Each of a drone's four arms needs a hollow member between its hinge and its motor mount; that makes 400 a year. Taking the hinge axis as datum, the hinge piece has a sleeve of 40.15 mm bore from 25 to 58 mm out, with a vertical 4.1 mm hole through it at 44 mm. The rotor axis is at 281 mm. The mount is a split clamp of 40 mm bore that grips from 189 mm to 239 mm, where a wall with an opening for the leads ends it, and each half has an 8.6 mm hole at 212 mm, one above and one below. Two rotors push up with 160 N at the rotor axis. Four 4.5 mm power leads and two 2.5 mm signal leads pass inside. The arm is exposed to spray and washing.

The neighbours set a 40 mm outside diameter, and drawn 6061 tube comes in that size, so the piece is only sawn, drilled and anodised. At 214 mm long it fills the sleeve from its seat and reaches the far end of the clamp. The wall there leaves no room for a longer one, so it is sawn to 214 mm, plus 0, minus 0.5 mm.

The worst bare section is at the sleeve's mouth: 160 N x 223 mm = 36 N·m. A 1.5 mm wall gives 21 MPa there. A 1 mm wall would also hold, at about 31 MPa, but it would leave less metal for the rivets and the clamp to bear on. The 37 mm bore takes the leads with room for slack.

Two 4.1 mm cross holes, 19 and 187 mm from the hinge end, are drilled in one jig. The first takes rivets that back up the bond in the sleeve. Rivet heads at the second sit in the mount's holes and set the motors upright, yet the mount still lifts off.

The part in build123d (millimetres):

```python
"""Arm tube. z = 0 is its hinge end, 25 mm out from the hinge axis; z runs out along the arm and x is vertical.
The names in _R, TUBE_FROM and TUBE_TO are measured from the drone's centre."""

from build123d import *

MOTOR_R = 625  # rotor axes from the centre
FOLD_R = 344
SEAT_X = 25
TUBE_D, TUBE_WALL, RIVET_HOLE, KNUCKLE_RIVET_R = 40, 1.5, 4.1, 388
NECK_FROM = 42
MOUNT_RIVET_X = -69
TUBE_FROM, TUBE_TO = FOLD_R + SEAT_X, MOTOR_R - NECK_FROM
UP = (Align.CENTER, Align.CENTER, Align.MIN)


def rod(at, way, d, length, mode=Mode.ADD):
    with Locations(Plane(at, z_dir=way)):
        Cylinder(d / 2, length, align=UP, mode=mode)


def hole(at, way, d, depth):
    rod(at, way, d, depth, Mode.SUBTRACT)


TUBE_HOLES = [(r - TUBE_FROM, RIVET_HOLE, (1, 0, 0)) for r in (KNUCKLE_RIVET_R, MOTOR_R + MOUNT_RIVET_X)]
d = TUBE_D
wall = TUBE_WALL
length = TUBE_TO - TUBE_FROM
holes = TUBE_HOLES

with BuildPart() as piece:
    with BuildSketch():
        Circle(d / 2)
        Circle(d / 2 - wall, mode=Mode.SUBTRACT)
    extrude(amount=length)
    for z, size, way in holes:
        hole(Vector(0, 0, z) - Vector(way) * d, way, size, 2 * d)

result = piece.part
```
